Design the front of a switch's fan tray. It lets in 8.3 l/s of air, stops a 5 mm rod, screens radio noise and holds the handle. Take x from the middle, y back from its front, z up from the tray's underside.

- The carrier is 96.2 wide inside, its floor's top at z 0.9, with holes at x ±30, y 9, and in both walls at y 17, z 34.5. Its lugs lie at y 0.9, out to x ±59.7: z 22.5 to 38.5 on the left, 3 to 19 on the right.
- Captive screws, tails 4.3 across, pass at (-55, 31.05) and (55, 10.45). Beyond x ±50, keep to the upper half on the left and the lower on the right.
- A cover lies above z 40.6, its sides' inner faces at x ±47.1. Clips 0.05 thick run under it at x 0, ±20 and ±40; their legs swing down around y 5.3.
- Two handle posts, on M7 studs with flats 6.2 apart, sit at x ±20, z 23.75, pulling 25 N each.
- A label goes at the lower left of the front, its corner marked at (-47.5, 3.5).

Air, guard and screen all come from one honeycomb: 109 hexagons, 4.2 across flats at a pitch of 5.3. They open 1,665 mm² and leave webs of 1.1, thicker than the 0.9 sheet, so a progressive die can punch them. Six hexagons are left out behind each post, to give it sheet to bear on, and five at the lower left, to make room for the label. The post holes have flats 6.3 apart, which stop the posts turning.

The material is DC01, soft enough for inside bends of 0.45. Zinc and black paint follow, with the earth faces masked.

A foot runs 14 back over the carrier's floor, and a top flange runs 21 back under the cover with a leg down each side. Rivets through foot and legs carry the handle's pull into the carrier. Five windows in the flange, 10.4 x 3.4, give the clips' legs room to swing.

The ears are 20 high, one in each half of the height. The outline is the same when turned half round.

The model, in FreeCAD:

```python
"""Faceplate."""

import FreeCAD as App
import Part
from FreeCAD import Vector
from math import cos, pi, sin, sqrt, tan

T = 0.9
R_TIGHT = 0.45  # inside bend radius: soft DC01
TIGHT = R_TIGHT + T
CORNER, NOTCH_R = 0.5, 1  # punched corners, small and large
WIDTH, HEIGHT = 98, 41.5  # the floor runs unbroken under the fans, and the steel stands 0.5 over them
INSIDE = WIDTH / 2 - T
PLAY = 0.1  # between sheets that nest; the rivets close it
NESTED = INSIDE - PLAY
RIVET_HOLE = 2.8
MARK_LEG, MARK_WIDTH, MARK_DEPTH, MARK_GAP = 5, 0.4, 0.2, 1.8  # the two coined strokes of a label's corner stand apart
FACE_RIVET = (17, HEIGHT - 7)  # (y, z) in each wall
FLOOR_RIVETS = [(-30, 9), (30, 9)]  # (x, y)
SKIRT = 11.5  # depth of the cover's sides; the legs end level with them
FACE_HALF, EAR_HALF, EAR_HEIGHT, EAR_R, RELIEF = 49.7, 60.2, 20, 1.5, 0.6
LIP, FOOT_HALF, FOOT_DEPTH = 2.4, 46.2, 14  # the flanges run on under the cover and over the floor
LEG_Y, LEG_HALF = (13, 21), NESTED - T - PLAY
FACE_MARK = (-47.5, 3.5)
HEX, HEX_PITCH, HEX_COLUMNS, HEX_ROWS = 4.2, 5.3, 10, 6  # columns each side of the middle one
HEX_AT_POSTS = [(3, 2), (4, 2), (4, 3), (5, 1), (5, 2), (5, 3)]  # (column, row) left solid behind the posts
HEXAGONS = [(column * HEX_PITCH * sqrt(3) / 2, HEIGHT / 2 + (HEX_ROWS / 2 - 0.25 - row - column % 2 / 2) * HEX_PITCH)
            for column in range(-HEX_COLUMNS, HEX_COLUMNS + 1) for row in range(HEX_ROWS)
            if (abs(column), row) not in HEX_AT_POSTS and not (column < -5 and row == HEX_ROWS - 1)]
CLIP_XS = [20 * i for i in range(-2, 3)]
CLIP_Y = 5.8
CLIP_T = 0.05
LEG_WINDOW, LEG_WINDOW_Y = (10.4, 3.4), CLIP_Y - 0.5  # in the faceplate's flange: the leg swings into it as the arch flattens
FLANGE_TOP = HEIGHT - T - CLIP_T  # the clips' heels stand on the faceplate's flange
POST_X = 20
POST_Z = HEIGHT / 2 + 3
STUD_D = 7
STUD_FLATS, STUD_PLAY = 6.2, 0.1  # two flats key the post in the faceplate
THUMBS = [(side * 55, HEIGHT / 2 - side * 10.3) for side in (-1, 1)]
TAIL_HOLE = 4.4

XY = App.Rotation()
XZ = App.Rotation(Vector(1, 0, 0), 90)  # extrudes towards -y
YZ = App.Rotation(Vector(1, 1, 1), 120)  # extrudes towards +x


def plate(origin, rotation, corners, depth, radius=CORNER):
    """An extruded outline with rounded corners; a third number gives a corner its own radius."""
    corners = [(*corner, radius)[:3] for corner in corners]
    points = [Vector(x, y, 0) for x, y, r in corners]
    bends = []  # start, middle and end of each corner
    for i, point in enumerate(points):
        r = corners[i][2]
        if r:
            back = (points[i - 1] - point).normalize()
            ahead = (points[(i + 1) % len(points)] - point).normalize()
            half = back.getAngle(ahead) / 2
            middle = point + (back + ahead).normalize() * (r / sin(half) - r)
            bends.append((point + back * (r / tan(half)), middle, point + ahead * (r / tan(half))))
        else:
            bends.append((point, None, point))
    edges = []
    for i, (start, middle, end) in enumerate(bends):
        edges.append(Part.LineSegment(bends[i - 1][2], start).toShape())
        if middle:
            edges.append(Part.Arc(start, middle, end).toShape())
    body = Part.Face(Part.Wire(edges)).extrude(Vector(0, 0, depth))
    body.Placement = App.Placement(origin, rotation)
    return body


def mirrored(half):
    """The corners of a symmetric outline, from those of its right half."""
    return half + [(-x, *rest) for x, *rest in reversed(half)]


top, shoulder, relief = FLANGE_TOP, FLANGE_TOP - TIGHT, FLANGE_TOP - TIGHT - RELIEF
upper = [(FACE_HALF, EAR_HEIGHT, NOTCH_R), (FACE_HALF, shoulder), (NESTED, shoulder, 0), (-NESTED, shoulder, 0), (-NESTED, relief),
         (-FACE_HALF, relief), (-FACE_HALF, HEIGHT), (-EAR_HALF, HEIGHT, EAR_R), (-EAR_HALF, HEIGHT - EAR_HEIGHT, EAR_R)]

# the web with its top flange and its foot
section = [(LEG_Y[1], top, 0), (0, top, TIGHT), (0, T, TIGHT), (FOOT_DEPTH, T, 0),
           (FOOT_DEPTH, 2 * T, 0), (T, 2 * T, R_TIGHT), (T, top - T, R_TIGHT), (LEG_Y[1], top - T, 0)]
face = plate(Vector(-NESTED, 0, 0), YZ, section, 2 * NESTED)

# the flanges narrow behind their lips
flanges = mirrored([(NESTED, -1, 0), (NESTED, LIP), (FOOT_HALF, LIP), (FOOT_HALF, LEG_Y[1], 0)])
face = face.common(plate(Vector(0, 0, 0), XY, flanges, HEIGHT))

# the lower half is the upper one, turned round
face = face.fuse(plate(Vector(0, T, 0), XZ, upper + [(-x, HEIGHT - z, *r) for x, z, *r in upper], T))

# the legs, bent down from the top flange
tips = HEIGHT - SKIRT
legs = plate(
    Vector(0, LEG_Y[1], 0),
    XZ,
    mirrored([(LEG_HALF - T, top - T, R_TIGHT), (LEG_HALF - T, tips, 0), (LEG_HALF, tips, 0), (LEG_HALF, top, TIGHT)]),
    LEG_Y[1] - LEG_Y[0],
)
tip_edges = [edge for edge in legs.Edges
             if edge.BoundBox.ZMax < tips + CORNER and edge.BoundBox.XLength > edge.BoundBox.YLength]
face = face.fuse(legs.makeFillet(CORNER, tip_edges)).removeSplitter()

window = mirrored([(LEG_WINDOW[0] / 2, -LEG_WINDOW[1] / 2), (LEG_WINDOW[0] / 2, LEG_WINDOW[1] / 2)])
windows = [plate(Vector(x, LEG_WINDOW_Y, top - T), XY, window, T) for x in CLIP_XS]
face = face.cut(windows)

flats = STUD_FLATS + STUD_PLAY
between_flats = Part.makeBox(WIDTH, T, flats, Vector(-WIDTH / 2, 0, POST_Z - flats / 2))
studs = [Part.makeCylinder((STUD_D + STUD_PLAY) / 2, T, Vector(x, 0, POST_Z), Vector(0, 1, 0)).common(between_flats)
         for x in (-POST_X, POST_X)]
hexagon = [(HEX / sqrt(3) * cos(i * pi / 3), HEX / sqrt(3) * sin(i * pi / 3)) for i in range(6)]  # HEX is across flats
vents = [plate(Vector(x, T, z), XZ, hexagon, T, 0) for x, z in HEXAGONS]
tails = [Part.makeCylinder(TAIL_HOLE / 2, T, Vector(x, 0, z), Vector(0, 1, 0)) for x, z in THUMBS]
face = face.cut(studs).cut(vents).cut(tails)

wall_rivets = Part.makeCylinder(RIVET_HOLE / 2, 2 * LEG_HALF, Vector(-LEG_HALF, *FACE_RIVET), Vector(1, 0, 0))
floor_rivets = [Part.makeCylinder(RIVET_HOLE / 2, T, Vector(x, y, T)) for x, y in FLOOR_RIVETS]
face = face.cut(wall_rivets).cut(floor_rivets)

# the two strokes of a corner that opens to the right, and up
mark_x, mark_z = FACE_MARK
marks = [
    Part.makeBox(MARK_LEG - MARK_GAP, MARK_DEPTH, MARK_WIDTH, Vector(mark_x + MARK_GAP, 0, mark_z - MARK_WIDTH / 2)),
    Part.makeBox(MARK_WIDTH, MARK_DEPTH, MARK_LEG, Vector(mark_x - MARK_WIDTH / 2, 0, mark_z)),
]
face = face.cut(marks)

result = face
Part.show(result)
```
